A toy's lid drive lies in the underside of a housing, and this piece closes it from below. Datum: the shaft's axis, midway between its bearings; x along the shaft, z up.

- The 2 mm shaft runs at |x| = 10.4 to 11.8. The housing has the upper half of each bearing, down to z = 0. Load: 2.2 N down on each.
- Gear motor, 6 mm across, axis at y = 8.4, from x = -5.1 to 15.9. It must be held endwise. The housing has the upper halves of two saddles for it, at x = -3 and 7.5, down to z = 0.
- A 6 x 4 x 1.5 rubber pad under the motor is to be squeezed by 0.3.
- A gear 12.5 across turns on the shaft between x = -8.6 and -6.1. Beside it turns its clutch hub, 8 across, out to x = -10.2.
- The motor's pinion, 5.5 across, sits on the motor's own shaft from x = -9.4 to -6.6, and must not creep off it.
- Cranks turn beyond |x| = 12.0, and reach back to y = 2.3.
- Housing bosses with pilots for 1.7 x 10 screws end at z = 0 at (-3.4, -4.6) and (3, 3.2).
- Free height below the shaft: 9 mm.
- 100,000 a year.

The pad sets the height. The motor's lowest line is at z = -3, and the squeezed pad takes 1.2 mm, so the plate's top lies at -4.2. At 1.2 mm thick it ends at -5.4, well inside the free 9 mm.

The gear reaches down to -6.27, below the plate, so it gets a window 10.2 mm long. The clutch hub reaches down to -4.0 and clears the plate by 0.2 mm. Walls rise from the plate to z = 0 with the lower halves of the two bearings, bored 2.12 mm, and two saddles for the motor. The bearing wall at x = -10.4 runs back to the motor's axis, 1.0 mm beyond the pinion's end, so at least 1.8 of the pinion's 2.8 mm stay on its shaft. Two more ribs catch the motor at its ends with 0.1 mm of play each.

Only the plate's rear corner runs out to x = 17.2, behind the crank, to reach the motor's tail. Sleeves round the screws meet the housing's bosses, and a 10 mm screw bites 4.6 mm.

All these features stand on one side of a flat plate, so it is ABS from a simple open-and-shut mould.

The model, in FreeCAD:

```python
"""Drive cover. Closes the lid drive from below, and holds the gear motor endwise. The brief's datum lies at x = 0, y = 10, z = 50 here."""

import math
import FreeCAD as App
import Part
from FreeCAD import Vector

DRAFT = 0.7  # of hidden walls, ribs and bosses
THIN = 1.0  # inner mouldings
PIN_PLAY, PLAY = 0.12, 0.2  # running fits on steel and on mouldings
MOTOR_PAD = (6, 4, 1.5)
SQUEEZE = 0.3
CLEAR = 1.9
SLEEVE = 4
WALL = 1.2
SHAFT_Y = 10
SHAFT_Z = 50
SHAFT_D = 2
BEARING_X, BEARING_W = 10.4, 1.4
CLUTCH_X = -8.6
LID_MOTOR_D = 6
LID_MOTOR_L = 21
LID_MOTOR_X = -5.1
SADDLES_X, CAP_SCREWS = (-3, 7.5), [(-3.4, 5.4), (3, 13.2)]
MODULE = 0.3
LID_PINION, CLUTCH_GEAR = (16, 0.1), (40, -0.1)


def centres(a, b):
    return MODULE * (a[0] + b[0]) / 2


LID_MOTOR_Y = SHAFT_Y + centres(LID_PINION, CLUTCH_GEAR)
SHOULDER_X = BEARING_X + BEARING_W + PLAY
SPRING_X = CLUTCH_X + 2
CAP_Z = SHAFT_Z - LID_MOTOR_D / 2 - MOTOR_PAD[2] + SQUEEZE - WALL
SLOPE = math.tan(math.radians(DRAFT))


def outline(*corners):
    """A face through corners (u, v) or (u, v, radius)."""
    spots, runs = [Vector(c[0], c[1], 0) for c in corners], []
    for k, corner in enumerate(corners):
        here, r = spots[k], corner[2] if len(corner) > 2 else 0
        if not r:
            runs.append([here])
            continue
        back = (spots[k - 1] - here).normalize()
        on = (spots[(k + 1) % len(spots)] - here).normalize()
        half = back.getAngle(on) / 2
        leg = r / math.tan(half)
        runs.append([here + back * leg, here + (back + on).normalize() * (r / math.sin(half) - r), here + on * leg])
    edges = []
    for run, following in zip(runs, runs[1:] + runs[:1]):
        if len(run) == 3:
            edges.append(Part.Arc(*run).toShape())
        if (run[-1] - following[0]).Length > 1e-6:
            edges.append(Part.LineSegment(run[-1], following[0]).toShape())
    return Part.Face(Part.Wire(edges))


def rect(u0, u1, v0, v1, r=0):
    return outline((u1, v0, r), (u1, v1, r), (u0, v1, r), (u0, v0, r))


def pad(face, root, tip):
    """The sketch lies at height root and is drawn out to tip."""
    return face.translated(Vector(0, 0, root)).extrude(Vector(0, 0, tip - root))


def rib(xs, ys, tip, root):
    """A drafted rib; its sizes hold at the tip."""
    (x0, x1), (y0, y1) = sorted(xs), sorted(ys)
    wires = []
    for z in (root, tip):
        grow = abs(tip - z) * SLOPE
        wires.append(Part.makePolygon([
            Vector(x0 - grow, y0 - grow, z),
            Vector(x1 + grow, y0 - grow, z),
            Vector(x1 + grow, y1 + grow, z),
            Vector(x0 - grow, y1 + grow, z),
            Vector(x0 - grow, y0 - grow, z),
        ]))
    return Part.makeLoft(wires, True, True)


def boss(x, y, d, tip, root):
    """A drafted boss; its diameter holds at the tip."""
    return Part.makeCone(d / 2 + (tip - root) * SLOPE, d / 2, tip - root, Vector(x, y, root))


def hole(x, y, d, z0, z1):
    return Part.makeCylinder(d / 2, z1 - z0, Vector(x, y, z0))


def seat(y, z, d, x0, x1):
    """A bearing that is split at height z, with a lead-in at the lips of both halves."""
    r, along = d / 2, Vector(x1 - x0, 0, 0)
    corners = [(r - 0.2, -0.38), (r + 0.2, 0), (r - 0.2, 0.38), (0.2 - r, 0.38), (-r - 0.2, 0), (0.2 - r, -0.38)]
    points = [Vector(x0, y + u, z + v) for u, v in corners]
    lips = Part.Face(Part.makePolygon(points + points[:1])).extrude(along)
    return Part.makeCylinder(r, x1 - x0, Vector(x0, y, z), Vector(1, 0, 0)).fuse(lips)


def drive_cradles(root):
    """The walls that carry cross shaft and gear motor, and the screws' bosses, from the parting to root"""
    half = LID_MOTOR_D / 2 + THIN
    walls = []
    for side, back in ((1, SHAFT_Y + 3), (-1, LID_MOTOR_Y)):  # the longer one keeps the pinion on its shaft
        walls.append(rib((side * BEARING_X, side * (BEARING_X + BEARING_W)), (SHAFT_Y - 3, back), SHAFT_Z, root))
    for x in SADDLES_X:
        walls.append(rib((x - WALL / 2, x + WALL / 2), (LID_MOTOR_Y - half, LID_MOTOR_Y + half), SHAFT_Z, root))
    for x, y in CAP_SCREWS:
        walls.append(boss(x, y, SLEEVE, SHAFT_Z, root))
    return Part.makeCompound(walls).cut([
        seat(SHAFT_Y, SHAFT_Z, SHAFT_D + PIN_PLAY, BEARING_X - 1, SHOULDER_X),
        seat(SHAFT_Y, SHAFT_Z, SHAFT_D + PIN_PLAY, -SHOULDER_X, 1 - BEARING_X),
        Part.makeCylinder(LID_MOTOR_D / 2, LID_MOTOR_L, Vector(LID_MOTOR_X, LID_MOTOR_Y, SHAFT_Z), Vector(1, 0, 0)),
    ])


top, edge, half, rear = CAP_Z + WALL, BEARING_X + BEARING_W + 0.1, LID_MOTOR_D / 2 + THIN, LID_MOTOR_X + LID_MOTOR_L
front, back, end = CAP_SCREWS[0][1] - SLEEVE / 2 - 0.1, LID_MOTOR_Y + half + 0.1, rear + 1.3

cover = pad(outline((-edge, front, 1), (edge, front, 1), (edge, LID_MOTOR_Y - half, 1), (end, LID_MOTOR_Y + 1), (end, back), (-edge, back, 1)), CAP_Z, top)
cover = cover.cut(pad(rect(CLUTCH_X - 0.5, SPRING_X + 0.9, SHAFT_Y - 5.1, SHAFT_Y + 5.1, 0.5), CAP_Z, top))  # for the clutch gear
walls = drive_cradles(top).Solids
for x in (LID_MOTOR_X - 1.2, rear + 0.1):
    walls.append(rib((x, x + 1.1), (LID_MOTOR_Y + 1.2, LID_MOTOR_Y + half), SHAFT_Z, top))
cover = cover.fuse(walls).removeSplitter()
cover = cover.cut([hole(x, y, CLEAR, CAP_Z, SHAFT_Z) for x, y in CAP_SCREWS])

result = cover.removeSplitter()
Part.show(result)
```
